Where a 60 mm arm socket leaves the port side of a drone's nose, a cover has to close the gap between tube and hull neatly. The datum is the point where the tube's axis meets the hull skin. In plan the tube leaves within a few degrees of square, and the skin curves away above and below; its surface data are supplied.

A soft sealing sleeve, 72 mm across at most, surrounds the tube from inside the hull to 47 mm outside the datum. An arm clamp begins 139 mm out, and the cover must stop well short of it. At full thrust the tube bends by about half a millimetre here and must never rub. The cover carries only air load, in sun and spray, and must match the painted hull. Sixty are needed a year.

This shape follows a curved hull on one side and a round tube on the other, and only 60 are needed. I print it in ASA, which tolerates sun and takes paint. It stands on its flat mouth while printing, and the flare grows from there.

The mouth lies 84 mm outside the hull on the axis, 55 mm short of the clamp. Its bore is 66 mm, so the tube has 3 mm all round, several times its movement. A 6 mm deep neck stiffens the edge.

Behind the neck the wall thins to 1.1 mm, then grows to 1.5 mm within the next 35 mm; a cover that carries only air load needs no more. The outside widens from 36 mm radius toward 77 mm. At the seal's outer end the inside radius is nearly 40 mm, which clears the 36 mm sleeve. The wide end is trimmed to the hull surface with 0.15 mm left for adhesive.

The tube lies level, and at the hull the flare's underside is nearly 30 mm lower than the lip of the mouth. Without a drain, spray that enters there would stay and stand against the seal. So a 6 mm hole goes through the cover's lowest side. Its centre is 10 mm from the hull, measured along the tube, which leaves the glued edge whole; it must be kept free of adhesive. About 2 mm of water can stay in the corner behind it, more than 20 mm below the seal.

The model, in CadQuery:

```python
"""Port nose fairing. The origin is the centre of its mouth, on the tube's axis 84 mm outside the datum; z points into the hull and x up."""

import math
import cadquery as cq


def sin(angle):
    return math.sin(math.radians(angle))


def cos(angle):
    return math.cos(math.radians(angle))


HULL = [
    (-1375, 0, 630, 630, 630, 0, 0),
    (-1375, 165, 590, 630, 680, -0.05, -0.1),
    (-1230, 305, 415, 630, 860, -0.05, -0.05),
    (-900, 440, 305, 630, 1068, 0, 0.05),
    (-450, 462, 210, 640, 1372, 0.05, 0.1),
    (0, 445, 245, 690, 1440, -0.08, 0.15),
    (380, 418, 285, 800, 1456, -0.02, 0.2),
    (760, 372, 355, 930, 1390, 0.05, 0.1),
    (1100, 325, 575, 1080, 1325, 0.1, 0.1),
    (1400, 265, 850, 1140, 1300, 0.1, 0.1),  # the tail from here on
    (1590, 130, 1080, 1180, 1260, 0, 0),
    (1590, 0, 1180, 1180, 1180, 0, 0),
]
BOND = 0.15  # adhesive line between cover and hull
ARM_ROOM = 3  # the fairings are only covers: the tubes flex clear of their mouths
FAIRING_T = 1.6
NOSE_FAIRING = [(0, 36), (40, 42), (85, 58), (135, 72), (200, 77)]  # distance from the mouth, radius
NOSE_DRAIN = (95, 6)  # distance from the mouth, diameter; the hull is 10 mm further in
LIFT_X, ROW_PITCH = 30, 1605
SOCKET_D = 60
ARM_Z = 612
SWEEP = 63  # from the centre line
REACH = 1130  # from the hub's apex to the motors
MOUTH = 415  # to the fairing's mouth
APEX = LIFT_X - ROW_PITCH + REACH * cos(SWEEP)
ARM = cq.Location((APEX, 0, ARM_Z)) * cq.Location((0, 0, 0), (0, 0, 1), 180 - SWEEP)  # x runs out along the arm
ARM_MOUTH = ARM * cq.Location((MOUTH, 0, 0)) * cq.Location((0, 0, 0), (0, 1, 0), -90)  # z points into the hull


def skin_point(s, turn):
    """The hull's surface, s rows from the nose and at an angle round its section."""
    rows = [[2 * a - b for a, b in zip(HULL[0], HULL[1])], *HULL, [2 * a - b for a, b in zip(HULL[-1], HULL[-2])]]
    f = s % 1
    weights = ((1 - f) ** 3, 3 * f**3 - 6 * f**2 + 4, -3 * f**3 + 3 * f**2 + 3 * f + 1, f**3)
    x, half, keel, beam, crown, above, below = (sum(w * row[i] for w, row in zip(weights, rows[int(s):])) / 6 for i in range(7))
    rise, skew = sin(turn), (keel + crown - 2 * beam) / (crown - keel)
    full = 1 + rise**2 * (above + below + (above - below) * rise) / 2
    return cq.Vector(x, half * cos(turn) * full, (keel + crown + (crown - keel) * (rise - skew) / (1 - skew * rise)) / 2)


def skin_spot(s, turn, step=0.001):
    """A point of the hull and its outward normal."""
    normal = (skin_point(s, turn + 1) - skin_point(s, turn - 1)).cross(skin_point(s + step, turn) - skin_point(s - step, turn))
    return skin_point(s, turn), normal.normalized()


def skin_sections(count=45, around=32, tip=0.08):
    """Points and outward normals of the sections from nose to tail."""
    return [[skin_spot(tip + (len(HULL) - 1 - 2 * tip) * i / (count - 1), 360 * k / around - 67.5) for k in range(around)] for i in range(count)]


def skin(proud):
    """The solid hull, grown or shrunk evenly."""
    sections = [[spot + normal * proud for spot, normal in section] for section in skin_sections()]
    for end in (0, -1):
        x = sum(p.x for p in sections[end]) / len(sections[end])
        sections[end] = [cq.Vector(x, p.y, p.z) for p in sections[end]]
    wires = [cq.Wire.assembleEdges([cq.Edge.makeSpline(s, periodic=True, parameters=list(range(len(s) + 1)))]) for s in sections]
    return cq.Solid.makeLoft(wires)


def fairing(mouth, rows, tube, proud=BOND):
    """A flared sleeve round a tube, standing on its mouth and trimmed to the hull."""
    bore, neck = tube / 2 + ARM_ROOM, 6
    outer = [(r, z) for z, r in rows]
    inner = [(outer[0][0] - FAIRING_T + 0.6, neck)] + [(r - FAIRING_T, z) for r, z in outer[1:]]
    hull = skin(proud).moved(mouth.inverse)
    return (
        cq.Workplane("XZ")
        .spline(inner)
        .lineTo(*outer[-1])
        .moveTo(*inner[0])
        .lineTo(bore, neck)
        .lineTo(bore, 0)
        .lineTo(*outer[0])
        .spline(outer)
        .wire()
        .revolve(360, (0, 0, 0), (0, 1, 0))
        .cut(hull)
    )


def make_starboard_nose_fairing():
    z, d = NOSE_DRAIN
    drain = cq.Workplane("YZ", origin=(0, 0, z)).circle(d / 2).extrude(-100)
    return fairing(ARM_MOUTH, NOSE_FAIRING, SOCKET_D).cut(drain)  # spray drains through the lowest side


result = make_starboard_nose_fairing().mirror("XZ")
```
